The control box of a toy robot arm stands on a table and needs a bottom. Its two end boards, 2.5 mm thick, stand 66 mm to either side of the middle; each has two tabs on its lower edge, 12 mm long and centred 18 mm before and behind the middle line. Two lengthwise racks, 156 mm long, have outer faces 31 mm before and behind that line. Four soft tubes of 5 mm run crosswise under the racks and are to be gripped between them and this piece, in notches whose tops lie 4.8 mm above its upper face. The box must stand flat and come apart by hand. 30,000 a year.

This is a plain plate, and the work is in keeping it so. The tubes need a firm, flat face to be pinched against, which foam would not give, so I take 2.5 mm plywood, cut by laser. The notches then squeeze each 5 mm tube by 0.2 mm.

The plate is 156 mm long, like the racks, and 66 mm wide, which puts its edges 2 mm outside them. The corners have a 1 mm radius.

Four slots take the ends' tabs. They are 11.8 mm long for 12 mm tabs, so each tab is gripped by its cut edges, however thick the sheet runs. I put no lock under the plate. Anything that stood out there would make the box rock on the table, and a press fit comes apart by hand.

The model, in build123d:

```python
"""Box bottom."""

from build123d import *

BOARD = 2.5  # printed model plywood, for the plates that carry load
GRIP = 0.2  # a slot in plywood is so much shorter than its tab, and so grips however thick the sheet runs
TAB = 12
SIDES = (-1, 1)  # left, right
BOX_LENGTH = 156
BOX_WIDTH = 66
BOX_TABS = (-18, 18)
CONTROL_PITCH = 33
BOX_END_X = 2 * CONTROL_PITCH


def opening(x, y, length, width, turn=0):
    with Locations((x, y)):
        Rectangle(length, width, rotation=turn, mode=Mode.SUBTRACT)


def slot(x, y, length=TAB, turn=0, takes=BOARD):
    """A slot in plywood; it grips a tab by its two cut edges."""
    opening(x, y, length - GRIP, takes, turn)


def box_plate():
    RectangleRounded(BOX_LENGTH, BOX_WIDTH, 1)
    for side in SIDES:
        for y in BOX_TABS:
            slot(side * BOX_END_X, y, turn=90)


with BuildPart() as bottom:
    with BuildSketch():
        box_plate()
    extrude(amount=BOARD / 2, both=True)

result = bottom.part
```
